This part gives the robot's label a raised, flat field on the outside of a steel cover on the lower arm. The cover measures 232 x 168 mm. Measured from its centre, four screws stand at (±89, ±64) mm with heads 13 mm across, and they must stay free for a key. There is no load beyond the part's own weight and the arm's motion, but hands touch it during service and welding spatter reaches it. We need 400 a year.

Nothing here asks for strength, so a flat blank is enough. I laser-cut it from 2 mm mild steel S235 and paint it.

The inner edges of the screw heads lie 57.5 mm above and below the centre. A plate 100 mm high ends at 50 mm and leaves 7.5 mm to each head. It can therefore run between the two rows of screws and be 190 mm long, which still leaves 21 mm of cover at each end.

The corners have a 3 mm radius, and the blank is tumbled before painting because hands meet its edges. It has no holes: it is glued to the cover, so the cover needs no extra threads and the face stays clear for the label.

The model, in CadQuery:

```python
"""Label plate, drawn in place on the lower arm: the origin is on the arm's shoulder axis, x runs along the arm and -y points outward.
The cover's centre lies at x = 521, z = 68, and its outer face at y = -301."""

import cadquery as cq

CONDUIT_T = 68
PLATE_Y = -297
a = PLATE_Y - 6
b = PLATE_Y - 4
r = 3

result = (
    cq.Workplane("XY")
    .box(616 - 426, b - a, 100)
    .edges("|Y")
    .fillet(r)
    .translate(((426 + 616) / 2, (a + b) / 2, CONDUIT_T))
)
```
